- Joins a cylinder's rod to the pin that drives a grab tine.
- Datum: the pin's axis and the tine's middle plane.
- Pin: 30 mm, fixed in two side plates with inner faces 102 mm apart.
- Bushes: two flanged bronze bushes, 30 x 34 mm, 40 mm long, of which 2 mm is flange. They turn on the pin.
- Rod: 35 mm, square to the pin and in the middle, with a 21.65 mm spigot 4 mm long at its end. It is welded on.
- Room: the nearest fixed plate edge passes 32 mm from the axis, opposite the rod.
- Grease: M8 x 1 nipple, reached through a window on the side away from the rod.
- Load: 74 kN push and 51 kN pull at the highest pressure, after the cylinder's friction.
- 300 a year, in dust and wet.

A plain cross tube is the simplest eye, and it gives the bushes the widest stance. It is turned from S355 tube, 54 mm outside and 94 mm long. With both flanges it measures 98 mm, so it has 2 mm a side in the tine.

The bore is 34 mm for the bushes. They bear 74 kN / (2 × 40 × 30 mm) = 31 MPa. The wall is 10 mm, and the 27 mm radius passes the nearest plate with 5 mm to spare.

A flat-bottomed pocket, 22 mm across, takes the rod's spigot. Its floor lies 23 mm from the axis, so 6 mm of wall stays above the bore. The pocket sets the rod square and central before welding.

The nipple's hole is 120° round from the rod, clear of the weld. It enters at mid-length, where 18 mm between the bushes holds grease for both. The bore is finished after welding, which would otherwise distort it.

CAD program (build123d, mm):

```python
"""Rod eye. A cross tube with a pocket on its +x side for the rod."""

from build123d import *

LEAD = 1  # lead-in chamfer
PIN_D = 30
BUSH_WALL = 2
NIPPLE_D = 8
EYE_NIPPLE = 120  # degrees from the rod
EYE_D, ROD_EYE_L = 54, 94
EYE_SEAT, EYE_SPIGOT = 23, 22  # floor and width of the pocket in the rod's eye
UP = (Align.CENTER, Align.CENTER, Align.MIN)


def sleeve(outside, bore, length):
    with BuildPart() as tube:
        Cylinder(outside / 2, length)
        Hole(bore / 2)
        chamfer(tube.edges().filter_by(GeomType.CIRCLE), LEAD)
    return tube.part


def radial(angle, r, z):
    """A place on the rim of something round, its z pointing outward."""
    return Rot(0, 0, angle) * Pos(r, 0, z) * Rot(0, 90, 0)


with BuildPart() as tube:
    add(sleeve(EYE_D, PIN_D + 2 * BUSH_WALL, ROD_EYE_L))
    with Locations(radial(0, EYE_SEAT, 0)):
        Cylinder(EYE_SPIGOT / 2, EYE_D, align=UP, mode=Mode.SUBTRACT)
    with Locations(radial(-EYE_NIPPLE, 0, 0)):
        Cylinder(NIPPLE_D / 2, EYE_D, align=UP, mode=Mode.SUBTRACT)

result = tube.part
```
